- A slide pad at the rear end of a crane's first telescopic section, one on top and one underneath.
- The section is a steel box, 75 mm wide, with a 5 mm wall. The flat that is free of bends reaches 25 mm either side of its middle.
- The main boom around it leaves a gap of 3 mm.
- A 16 mm hole goes through the section's wall, 40 mm from its rear end, to locate the pad. Another section slides inside, so nothing may stand out there.
- Load: up to 26 kN, while sliding 700 mm at 80 mm/s on greased, painted steel.
- Outdoors, summer and winter.
- 120 a year.

Steel on steel would score the boom, so the pad is acetal, which slides well with grease and takes up little water. At 120 a year I mill it from sheet; a mould would not pay.

The pad is 70 x 50 mm, as wide as the flat, so it carries the load close to the webs, where the box is stiff. There 26 kN make 7.4 MPa, which acetal bears. At 2.6 mm thick it leaves 0.4 mm of play in the gap.

There is no room for a screw head, so a round peg on the back holds the pad. It measures 16.08 mm for a push fit in the 16 mm hole, with a chamfer to start it. It is 4.5 mm long and ends inside the 5 mm wall. Once the section is in the boom, the boom itself keeps the pad from falling out.

The model, in build123d:

```python
"""Wide rear pad."""

from build123d import *

DOWN = (Align.CENTER, Align.CENTER, Align.MAX)
LEAD_IN = 0.8
PAD_L = 70
PAD_T = 2.6
WIDE_PAD = 50
PAD_PEG = (16, 4.5)
PEG_FIT = 0.08
w = WIDE_PAD

with BuildPart() as pad:
    with BuildSketch():
        RectangleRounded(PAD_L, w, 3)
    extrude(amount=PAD_T)
    Cylinder((PAD_PEG[0] + PEG_FIT) / 2, PAD_PEG[1], align=DOWN)
    chamfer(pad.edges().sort_by(Axis.Z)[0], LEAD_IN)

result = pad.part
```
